The rod carries the head of a floor pedestal and sets its height.

- The head is a 3 mm steel plate. Its centre is a flat floor, 28 mm across, with a hexagon hole of 11 mm across flats. The rod must hold the plate for good, and may stand up to 8 mm above that floor.
- Two thin M16 nuts, 8 mm high each, run on the rod. The lower one sits on a guide of 16.4 mm bore and 22 mm length.
- From the lowest setting, with both nuts close under the head, it rises 40 mm. The guide must still be filled.
- Load: 8,000 N down, or 2,950 N at 25 mm off the axis.
- The head cannot turn; the rod must not turn in it.
- 800,000 a year.

Cold heading suits this number and puts a flange, a hexagon and a thread on one piece of C10C. The flange is 28 mm across and 3 mm thick, so it backs the plate's whole floor. The 11 mm hexagon keys the plate. Above it a hollow end is rolled over into a head 14.5 mm wide and 2 mm high; the hollow lets the metal spread.

Length comes from the travel. Flange, thread run-out, a small gap and two nuts take 21.5 mm. Adding 40 mm of travel and 22 mm of guide makes 83.5 mm, so 90 mm leaves 6.5 mm to spare. The M16 thread is rolled, and the plain neck above it is 14.7 mm, the blank's size.

The offset load gives about 300 MPa of bending in the thread's core if the rod takes all the bending. That is its tightest figure, to be tested.

CAD program (OpenSCAD, mm):

```openscad
/* Rod. As riveted: the hollow end is rolled over the floor of the head plate's dish. */

$fn = 96;

HEAD_T = 3;
DISH_D = 28;
// ISO metric M16
ROD_D = 16;
ROD_PITCH = 2;
ROD_L = 90;
ROD_TIP = 1.5;
ROD_BLANK_D = ROD_D - 0.65 * ROD_PITCH;
RUN_OUT = ROD_PITCH;
// backs the whole floor of the dish
FLANGE_T = 3;
FLANGE_R = 0.8;
SPIGOT_AF = 11; // a hexagon keys the rod to the head plate; riveting swells it to fill the hole
RIVET_D = 14.5;
RIVET_H = 2;
RIVET_R = 1.5;
HOLLOW_D = 8;
HOLLOW_FLOOR_D = 6;
HOLLOW_DEPTH = 2.5;

top = HEAD_T + RIVET_H;
eps = 0.01;

function arc(centre, r, from, to, steps = 24) =
    [for (i = [0:steps])
        let (a = from + (to - from) * i / steps)
        centre + r * [cos(a), sin(a)]];

// The rod up to the top of its hexagon; z = 0 is the top of the flange that carries the head plate.
module shank_form(spigot_af) {
    rotate_extrude()
        polygon(concat(
            // flange
            [[0, 0], [DISH_D / 2, 0], [DISH_D / 2, -FLANGE_T]],
            arc([ROD_BLANK_D / 2 + FLANGE_R, -FLANGE_T - FLANGE_R], FLANGE_R, 90, 180),
            // thread
            [
                [ROD_BLANK_D / 2, -FLANGE_T - RUN_OUT],
                [ROD_D / 2, -FLANGE_T - RUN_OUT],
                [ROD_D / 2, -ROD_L + ROD_TIP],
                [ROD_D / 2 - ROD_TIP, -ROD_L],
                [0, -ROD_L]
            ]
        ));
    // spigot
    translate([0, 0, -eps])
        cylinder(d = spigot_af / cos(30), h = HEAD_T + 2 * eps, $fn = 6);
}

module rivet() {
    rotate_extrude()
        polygon(concat(
            [[0, HEAD_T], [RIVET_D / 2, HEAD_T]],
            arc([RIVET_D / 2 - RIVET_R, top - RIVET_R], RIVET_R, 0, 90),
            [[0, top]]
        ));
}

// A cone whose rim flares out to round the mouth.
module hollow() {
    lean = atan((HOLLOW_D - HOLLOW_FLOOR_D) / 2 / HOLLOW_DEPTH);
    mouth_r = HOLLOW_D / 2 + RIVET_R / tan((90 + lean) / 2);
    rotate_extrude()
        polygon(concat(
            [[0, top - HOLLOW_DEPTH], [HOLLOW_FLOOR_D / 2, top - HOLLOW_DEPTH]],
            arc([mouth_r, top - RIVET_R], RIVET_R, 180 - lean, 90),
            [[mouth_r, top + eps], [0, top + eps]]
        ));
}

module rod() {
    difference() {
        union() {
            shank_form(SPIGOT_AF);
            rivet();
        }
        hollow();
    }
}

rod();
```
